- Closes the rear end of a measuring machine's guide rail; carries the axis drive, a buffer and the covers. 300 a year, indoors.
- Datum: centre of the rail's lower edge on its rear end face; x right, y rearward, z up (mm).
- Rail end: 150 wide, 90 high, M8 threads at x ±45, z 20 and 70.
- Drive unit: stands against a face at x 163.5, M6 screws at (y, z) 35, 28; 145, 28; 90, 174.
- Its belt, 16 wide, runs forward at x 144.5, z 100 ± 17, and pulls 500 N.
- Buffer: M6 stud at x −30, z 126; stops 124 kg at 250 mm/s.
- Limit switch bracket: M6 at x 126, z −42 and −14.
- Band bar: 306 long, 20 thick, between x −142.5 and 163.5, at y 150, z 181; needs 10 of travel along y.
- Covers rest at z 218.5 and fix to sides at x −150.5 and 171.5: M5 lid screws at x −122 and 140, y 50; M4 standoffs on each side at (y, z) 50, −60; 145, −70; 145, 125.

Drive, bar and covers all need faces square to the rail's end, so one piece provides them: a back with two cheeks, laser-cut from 8 mm S235 and bent at 10 mm inner radius. Returns 42 mm wide at the cheeks' tops take the lid screws.

The back is cut away to the right of x 120 above z 55, where the belt passes. The belt pulls the frame against the rail but outside its edge at x 75. The left pair of M8 screws therefore holds 500 × 69.5/120 = 290 N, which is light for them.

The 8 mm thickness lets the drive's M6 screws thread straight into the cheek, with 8 mm of engagement and no nuts behind the cover. The bar's screws pass through slots 9 mm wide with 10 mm of travel, to stretch the band. The powder coat is masked at the threads.

The part in build123d (millimetres):

```python
"""Rear frame. Here y counts from the rail's front end, so the brief's datum lies at y 1530."""

import math
from dataclasses import dataclass, replace
from build123d import *

X, Y, Z = Vector(1, 0, 0), Vector(0, 1, 0), Vector(0, 0, 1)
SIDES = (-1, 1)
SHEET = 1.5  # all covers; their cut edges are broken 0.2 to 0.5 on both sides, before bending
RAIL_L = 1530
HOUSING_IN = -162
HOUSING_OUT = 203
HOUSING_TOP = 220
SEAM_FRONT = 70
SEAM_REAR = 1600
FRAME_T, FRAME_BEND, CHEEK_IN, CHEEK_OUT, FRAME_LOW, FRAME_HIGH = 8, 10, -150.5, 171.5, -110, 140
BAR_Z = 181
BAR_Y = (10, 1680)
FOOT_PARTING = 126
KEEPER_TOP = -22
PLATE_T = 12
SPACER_L = 62
DRIVE_PLATE_T = 8
SPACERS = [(-55, -72), (55, -72), (0, 74)]
Y_DRIVE = (1620, 100)
PITCH = {3: 0.5, 4: 0.7, 5: 0.8, 6: 1, 8: 1.25, 10: 1.5, 12: 1.75}
CLEAR = {3: 3.4, 4: 4.5, 5: 5.5, 6: 6.6, 8: 9, 10: 11, 12: 13.5}
DRILL_POINT = 1 / math.tan(math.radians(59))


def at(point, up=Z, along=None):
    """The place whose origin is point, whose z is up and whose x is along."""
    up = Vector(up)
    return Location(Plane(Vector(point), Vector(along) if along is not None else (X if abs(up.X) < 0.9 else Y), up))


def seen(place, point):
    """A point of that place, in the coordinates that the place is given in."""
    return (place * Pos(Vector(point))).position


def heading(place, way):
    return seen(place, way) - place.position


@dataclass(frozen=True)
class Screws:
    """Like screws: their heads seat at points, and they pass through grip along way before their thread bites."""

    m: int
    length: float
    points: list
    way: Vector
    grip: float
    button: bool = False

    def within(self, place):
        return replace(self, points=[seen(place, p) for p in self.points], way=heading(place, self.way))

    def mouths(self):
        return [Vector(p) + self.way * self.grip for p in self.points]

    def depth(self):
        return math.ceil(self.length - self.grip + 2 * PITCH[self.m])


@dataclass(frozen=True)
class Standoffs:
    """Hexagon standoffs that stand at points, reach out along way, and carry a sheet or a board."""

    length: float
    points: list
    way: Vector
    sheet: float = SHEET
    m: int = 4

    def studs(self):
        return Screws(self.m, 2 * self.m, self.points, -self.way, 0)

    def screws(self):
        return Screws(self.m, 2 * self.m, [Vector(p) + self.way * (self.length + self.sheet) for p in self.points], -self.way, self.sheet, True)


Y_UNIT = at((CHEEK_OUT - FRAME_T - SPACER_L, *Y_DRIVE), X, Y)
STOP_T = 4
SWITCH_BRACKETS = [at((0, y, KEEPER_TOP - PLATE_T / 2), Z * -s) for s, y in zip(SIDES, (0, RAIL_L))]
Y_BUFFERS = [((-30, 0, FOOT_PARTING), Y), ((-30, RAIL_L, FOOT_PARTING), -Y)]
FRAME_SCREWS = [Screws(8, 20, [(x, -FRAME_T, z) for x in (-120, -30) for z in (-35, -85)], Y, FRAME_T),
                Screws(8, 25, [(s * 45, RAIL_L + FRAME_T, z) for s in SIDES for z in (20, 70)], -Y, FRAME_T)]
SWITCH_BRACKET_SCREWS = Screws(6, 12, [(126, STOP_T, s * 14) for s in SIDES], -Y, STOP_T, True)
BAR_SCREWS = [[Screws(8, 20, [(x, y, BAR_Z)], way, FRAME_T) for x, way in ((CHEEK_IN, X), (CHEEK_OUT, -X))] for y in BAR_Y]
LID_Y = (SEAM_FRONT + 14, SEAM_REAR - 20)
INNER_LID_SCREWS, OUTER_LID_SCREWS = (Screws(5, 10, [(x, y, HOUSING_TOP) for y in LID_Y], -Z, SHEET, True) for x in (-122, 140))
INNER_REACH, OUTER_REACH = CHEEK_IN - HOUSING_IN - SHEET, HOUSING_OUT - SHEET - CHEEK_OUT
HOUSING_POINTS = {"cover": [(LID_Y[0], 40), (LID_Y[1], -60)], "front": [(40, 30), (40, 125)], "rear": [(1675, -70), (1675, 125)]}
INNER_POSTS = {key: Standoffs(INNER_REACH, [(CHEEK_IN, y, z) for y, z in points], -X) for key, points in HOUSING_POINTS.items()}
OUTER_POSTS = {key: Standoffs(OUTER_REACH, [(CHEEK_OUT, y, z) for y, z in points], X) for key, points in HOUSING_POINTS.items()}
UNIT_SCREWS = Screws(6, 80, [(x, y, -DRIVE_PLATE_T) for x, y in SPACERS], Z, DRIVE_PLATE_T + SPACER_L)
ADD = Mode.ADD
CUT = Mode.SUBTRACT
BASED = (Align.CENTER, Align.CENTER, Align.MIN)


def outline(points):
    """A face through corners (a, b), or (a, b, radius) where one is rounded."""
    with BuildSketch() as sketch:
        with BuildLine():
            Polyline(*(p[:2] for p in points), close=True)
        make_face()
        for p in points:
            if len(p) > 2:
                fillet(sketch.vertices().sort_by_distance((*p[:2], 0))[0], p[2])
    return sketch.face()


def rods(points, way, d, length, mode=ADD):
    with Locations(*(at(p, way) for p in points)):
        Cylinder(d / 2, length, align=BASED, mode=mode)


def holes(points, way, d, depth):
    rods(points, way, d, depth, CUT)


def drilled(points, way, d, depth):
    """Blind holes that end in the drill's point."""
    drill = Solid.revolve(outline([(0, 0), (d / 2, 0), (d / 2, depth), (0, depth + DRILL_POINT * d / 2)]).moved(Location(Plane.XZ)), 360, Axis.Z)
    with Locations(*(at(p, way) for p in points)):
        add(drill, mode=CUT)


def clearance(screws):
    holes(screws.points, screws.way, CLEAR[screws.m], screws.grip)


def tapped(screws, through=None):
    """The threads that these screws bite in: blind, or through a wall so thick."""
    holes(screws.mouths(), screws.way, screws.m, through or screws.depth())
    if not through:
        drilled(screws.mouths(), screws.way, round(screws.m - PITCH[screws.m] + 0.01, 1), screws.depth() + 2 * PITCH[screws.m])


def buffer_holes(buffers, through):
    for point, way in buffers:
        holes([point], -way, 6, through)


def panel_normal(points):
    return sum((a.cross(b) for a, b in zip(points, points[1:] + points[:1])), Vector()).normalized()


def shared_edges(first, second):
    """The pairs of edge numbers along which two panels meet."""
    ends = lambda points, k: (points[k], points[(k + 1) % len(points)])
    return [(i, k) for i in range(len(first)) for k in range(len(second)) if all(min((p - q).length for q in ends(second, k)) < 1e-4 for p in ends(first, i))]


def set_back(points, setbacks):
    """A panel's corners after each edge has moved inward; edges in one line move together."""
    normal, count = panel_normal(points), len(points)
    inward = [normal.cross(points[(k + 1) % count] - points[k]).normalized() for k in range(count)]
    for k in [*range(count)] * 2:
        if inward[k - 1].dot(inward[k]) > 0.99999:
            setbacks[k - 1] = setbacks[k] = max(setbacks[k - 1], setbacks[k])
    corners = []
    for k, point in enumerate(points):
        a, b, c = setbacks[k - 1], setbacks[k], inward[k - 1].dot(inward[k])
        corners.append(point + (inward[k] * b if c > 0.99999 else (inward[k - 1] * (a - c * b) + inward[k] * (b - c * a)) / (1 - c * c)))
    return corners


def folded(t, inside, *panels, bend=None):
    """Sheet of thickness t behind sharp-cornered panels. Each panel is bent, at an inner radius of bend or t, from the earlier one
    with which it shares the longest edge; other shared edges are open corners. inside lies behind the first panel."""
    panels = [[Vector(p) for p in points] for points in panels]
    if panel_normal(panels[0]).dot(Vector(inside) - panels[0][0]) > 0:
        panels[0].reverse()
    setbacks, bends, solids = [[0] * len(points) for points in panels], [], []
    for child in range(1, len(panels)):
        meetings = lambda: sorted(((other, i, k) for other in range(child) for i, k in shared_edges(panels[other], panels[child])), key=lambda m: (panels[m[0]][m[1]] - (panels[m[0]] * 2)[m[1] + 1]).length)
        parent, i, k = meetings()[-1]
        if (panels[parent][i] - panels[child][k]).length < 1e-4:
            panels[child].reverse()
        for meeting in meetings():
            other, i, k = meeting
            first, second = panel_normal(panels[other]), panel_normal(panels[child])
            edge = ((panels[other] * 2)[i + 1] - panels[other][i]).normalized()
            half = math.tan(math.radians(first.get_angle(second)) / 2)
            radius = (bend or t) + t if first.cross(second).dot(edge) > 0 else -(bend or t)
            bent = meeting == meetings()[-1]
            setbacks[other][i] = setbacks[child][k] = abs(radius) * half if bent else t * half + 0.2
            if bent:
                bends.append((other, i, child, k, edge, radius))
    flats = [set_back(points, backs) for points, backs in zip(panels, setbacks)]
    for points in flats:
        solids.append(Solid.extrude(Face(Wire.make_polygon(points)), panel_normal(points) * -t))
    for parent, i, child, k, edge, radius in bends:
        first, second, corner = panel_normal(panels[parent]), panel_normal(panels[child]), flats[parent][i]
        start = max(0, ((flats[child] * 2)[k + 1] - corner).dot(edge))
        end = min(((flats[parent] * 2)[i + 1] - corner).dot(edge), (flats[child][k] - corner).dot(edge))
        centre, ways = corner + edge * start - first * radius, (first, (first + second).normalized(), second)
        face, back = ([centre + way * r for way in ways] for r in (radius, radius - t))
        section = Wire([Edge.make_three_point_arc(*face), Edge.make_line(face[2], back[2]), Edge.make_three_point_arc(*back[::-1]), Edge.make_line(back[0], face[0])])
        solids.append(Solid.extrude(Face(section), edge * (end - start)))
    add(solids[0].fuse(*solids[1:]))


def strips(axis, profile, span):
    """The panels of a section that runs along that axis over span."""
    point = {"X": lambda p, s: (s, *p), "Y": lambda p, s: (p[0], s, p[1]), "Z": lambda p, s: (*p, s)}[axis]
    return [[point(a, span[0]), point(b, span[0]), point(b, span[1]), point(a, span[1])] for a, b in zip(profile, profile[1:])]


def end_frame_holes(end, keys):
    clearance(FRAME_SCREWS[end])
    buffer_holes([Y_BUFFERS[end]], FRAME_T)
    for screws in (SWITCH_BRACKET_SCREWS.within(SWITCH_BRACKETS[end]), INNER_LID_SCREWS, OUTER_LID_SCREWS, *(posts[key].studs() for posts in (INNER_POSTS, OUTER_POSTS) for key in keys)):
        tapped(screws, FRAME_T)


rear, top, shelf = 1700, HOUSING_TOP - SHEET, 55
plate = [(x, RAIL_L, z) for x, z in ((CHEEK_IN, FRAME_LOW), (CHEEK_OUT, FRAME_LOW), (CHEEK_OUT, shelf), (120, shelf), (120, FRAME_HIGH), (CHEEK_IN, FRAME_HIGH))]
cheek = lambda x, high: [(x, y, z) for y, z in ((RAIL_L, FRAME_LOW), (rear, FRAME_LOW), (rear, top), (SEAM_REAR, top), (SEAM_REAR - 40, top), (RAIL_L, top), (RAIL_L, high))]
with BuildPart() as frame:
    folded(FRAME_T, Y * rear, plate, cheek(CHEEK_IN, FRAME_HIGH), cheek(CHEEK_OUT, shelf), *(strips("Y", [(x, top), (x - s * 42, top)], (SEAM_REAR - 40, SEAM_REAR))[0] for s, x in zip(SIDES, (CHEEK_IN, CHEEK_OUT))), bend=FRAME_BEND)
    for screws in BAR_SCREWS[1]:  # the bar slides to stretch the band
        with BuildSketch(Plane(screws.points[0], Y, screws.way)) as slot:
            SlotCenterToCenter(10, CLEAR[screws.m])
        extrude(slot.sketch, FRAME_T, screws.way, mode=CUT)
    end_frame_holes(1, ("cover", "rear"))
    tapped(UNIT_SCREWS.within(Y_UNIT), FRAME_T)

result = frame.part
```
